One wall of an upright camera head carries the tilt drive and cools two amplifiers. Keep it light. Datum: tilt axis at the outer face; x down, y to the rear.

- Reducer outside: body 62 mm, eight M4 on 72, first at -45°.
- Inside: bracket, M4 at x 47.5 and 71.5, y ±23.5; guard, M3 at x 8, y ±36.5; carrier, M4 at x 30.5, y -37.5 and -46.
- Sensor outside, along -50°: M3 at 70, 14 each side; lead hole 7 mm at 81.
- Amplifiers flat inside, centres x 116, y ±30: M3 on 60 x 48; pins stand out 1.5 mm; 1.2 mm thermal pads, squeezed to 1, 14 x 38, at x 133.
- Floor's edge: M4 at x 167, y ±12, ±36, ±60; 4 mm dowels at ±48, standing out 4.5 mm.
- Covers: M4 at x 80 and 146, y ±68; x -34, y ±34. Half-width 42 from x -43 to -24, 74 from 40 to 172.
- Load: 12 kg, 108 mm outside; 30 N m.
- 200 yearly.

Heat and a true tilt axis both point to a solid aluminium plate: 6061-T6, 10 mm thick, milled, with the reducer's face, bore and threads cut in one set-up.

The amplifiers lie flat on the inner face, so the plate makes room for them. A 1 mm step takes the thermal pads, on a strip left 9 mm thick to spread the heat. Beside it a pocket 7 mm deep clears the boards' soldered pins and saves mass. Further pockets lie under the motor and to one side of it.

The amplifier pocket is the weakest section: a 3 mm floor and a 7 mm rib along each edge. The camera's 118 N x 0.110 m = 13 N m over about 360 mm³ gives 36 MPa, low for this alloy. The covers, screwed on above and below the pocket, add stiffness there.

Screw heads to floor and covers are sunk 4.5 mm, and the outer rim has a 1 mm chamfer for hands and flight cases.

CAD program (CadQuery, mm):

```python
"""Side plate."""

import cadquery as cq

PITCH = {3: 0.5}  # metric coarse
TAP_DRILL = {3: 2.5}
EDGE = 0.5  # chamfer on edges and lead-ins
BEVEL = 1  # chamfer round the arm and round the side plate's outer face


def paired(*points):
    """Each point and its mirror image across y = 0."""
    return [(x, side * y) for x, y in points for side in (-1, 1)]


def grid(x, y, dx, dy):
    return [(x + i * dx / 2, y + j * dy / 2) for i in (-1, 1) for j in (-1, 1)]


PLATE_T = 10  # floor, side plate, arm and platform
FLOOR_Z = 74  # underside of the housing
TILT_Z = 246
BODY_D = 62
CASE_BOLT_R = 36
CASE_CLOCKING = -45  # where the first bolt lies on the tilt reducer
DOWEL_HOLE = 5.5
DOWEL_SLIP = 4.03
MOTOR_X = 59.5  # from the tilt axis to the motor's axis
BRACKET_BOLTS = grid(MOTOR_X, 0, 24, 47)
HOOD_BOLTS = paired((8, 36.5))
TILT_SENSOR_ANGLE = -50
SENSOR_LEAD_X = 81
LEAD_HOLE = 7
GUARD_BOLTS = paired((70, 14))
BLEND_R = 12
HALF_W = 74
SHOULDER_Z, SHOULDER_SLOPE = 206, 1 / 2
HUMP_W = 42
HUMP_Z = 289
HUMP_R = 4
NECK_Z = SHOULDER_Z + (HALF_W - HUMP_W) / SHOULDER_SLOPE
SIDE_BOLTS = [(68, 100), (68, 166), (34, 280)]  # y of the screws from side plate to cover, and their height over the head's foot; x is TILT_Z less that height
JOINT_BOLTS, JOINT_DOWELS = (-60, -36, -12, 12, 36, 60), (-48, 48)  # y along the floor's edge
POCKET_DEPTH = 7
AMPLIFIER_AT = paired((TILT_Z - 130, 30))[::-1]  # pan, then tilt
AMPLIFIER_BOLTS = [p for at in AMPLIFIER_AT for p in grid(*at, 60, 48)]
PAD_T = 1
BAY_SIZE, BAY_WINGS, BAY_LAND = (50, 134), (72, 39), 16
STRAP_Z = (208, 223)
TAB_BOLTS = (37.5, 46)
STRAP_BOLTS = [(TILT_Z - sum(STRAP_Z) / 2, -y) for y in TAB_BOLTS]
JOINT_X = TILT_Z - FLOOR_Z - PLATE_T / 2

INNER = cq.Workplane("XY", origin=(0, 0, PLATE_T))
OUTER = cq.Workplane(cq.Plane(origin=(0, 0, 0), xDir=(1, 0, 0), normal=(0, 0, -1)))


def oblong(at, width, height, radius, depth):
    """A round-cornered block sunk that deep into the inner face."""
    return (
        cq.Workplane("XY")
        .box(width, height, depth, centered=(True, True, False))
        .edges("|Z")
        .fillet(radius)
        .translate((at[0], at[1], PLATE_T - depth))
    )


def blind_drill(d, depth, core, drill_depth):
    """A cutter for a blind hole, which ends in the drill's point."""
    return (
        cq.Workplane("XZ")
        .polyline(
            [
                (0, 0),
                (d / 2, 0),
                (d / 2, -depth),
                (core / 2, -depth),
                (core / 2, -drill_depth),
                (0, -drill_depth - 0.18 * core),
            ]
        )
        .close()
        .revolve(360, (0, 0, 0), (0, 1, 0))
    )


def side_outline():
    half = [(HUMP_Z, HUMP_W), (NECK_Z, HUMP_W), (SHOULDER_Z, HALF_W), (FLOOR_Z, HALF_W)]
    upper = [(TILT_Z - z, y) for z, y in half]
    return upper + [(x, -y) for x, y in upper[::-1]]


def amplifier_bay():
    """A shallow step under the amplifiers, where their pads pass the heat into the plate."""
    bay = oblong((AMPLIFIER_AT[0][0], 0), *BAY_SIZE, 4.5, PAD_T)
    for at in AMPLIFIER_AT:
        bay = bay.union(oblong(at, *BAY_WINGS, 4.5, PAD_T))
    return bay


def side_pockets():
    """Pockets behind the amplifiers and under the motor."""
    floor = PLATE_T - POCKET_DEPTH
    corner = cq.Vector(42, 66, floor + POCKET_DEPTH / 2)
    wedge = (
        cq.Workplane("XY", origin=(0, 0, floor))
        .polyline([(22, 42), (42, 34), (72, 34), (72, 66), (42, 66), (22, 56)])
        .close()
        .extrude(POCKET_DEPTH)
        .edges("|Z")
        .filter(lambda e: (e.Center() - corner).Length > 1)
        .fillet(4.5)
        .edges(cq.selectors.NearestToPointSelector(corner.toTuple()))
        .fillet(8)
    )
    return (
        oblong((AMPLIFIER_AT[0][0] - BAY_LAND / 2, 0), BAY_SIZE[0] - BAY_LAND, BAY_SIZE[1], 4.5, POCKET_DEPTH)
        .union(oblong((MOTOR_X + 3, 0), 34, 30, 5, POCKET_DEPTH))
        .union(wedge)
    )


plate = (
    cq.Workplane("XY")
    .polyline(side_outline())
    .close()
    .extrude(PLATE_T)
    .edges("|Z")
    .edges(">>X[1] or >>X[2]")
    .fillet(BLEND_R)
    .edges("|Z and <X")
    .fillet(HUMP_R)
    .faces("<Z")
    .edges()
    .chamfer(BEVEL)
)

# A bore with a lead-in at its mouth.
plate = (
    plate.copyWorkplane(INNER)
    .pushPoints([(0, 0)])
    .hole(BODY_D)
    .faces("<Z")
    .edges(cq.selectors.RadiusNthSelector(-1))
    .chamfer(EDGE)
)

plate = plate.cut(side_pockets()).cut(amplifier_bay())

# Through holes: reducer, bracket and carrier threads, then the sensor's threads and lead
plate = (
    plate.copyWorkplane(INNER)
    .polarArray(CASE_BOLT_R, CASE_CLOCKING, 360, 8)
    .hole(4)
    .copyWorkplane(INNER)
    .pushPoints(BRACKET_BOLTS + STRAP_BOLTS)
    .hole(4)
    .copyWorkplane(INNER.transformed(rotate=(0, 0, TILT_SENSOR_ANGLE)))
    .pushPoints(GUARD_BOLTS)
    .hole(3)
    .pushPoints([(SENSOR_LEAD_X, 0)])
    .hole(LEAD_HOLE)
)

# Blind holes in the inner face: hood and amplifier threads, reamed dowel holes
thread = blind_drill(3, 5.5, TAP_DRILL[3], 5.5 + 2 * PITCH[3])
for x, y in HOOD_BOLTS + AMPLIFIER_BOLTS:
    plate = plate.cut(thread.translate((x, y, PLATE_T)))

dowel = blind_drill(DOWEL_SLIP, DOWEL_HOLE, round(DOWEL_SLIP - 0.2, 1), DOWEL_HOLE + 0.7)
for y in JOINT_DOWELS:
    plate = plate.cut(dowel.translate((JOINT_X, y, PLATE_T)))

# Counterbored holes from the outer face: floor joint and cover
plate = (
    plate.copyWorkplane(OUTER)
    .pushPoints([(JOINT_X, y) for y in JOINT_BOLTS] + paired(*((TILT_Z - z, y) for y, z in SIDE_BOLTS)))
    .cboreHole(4.5, 7.6, 4.5)
)

result = plate
```
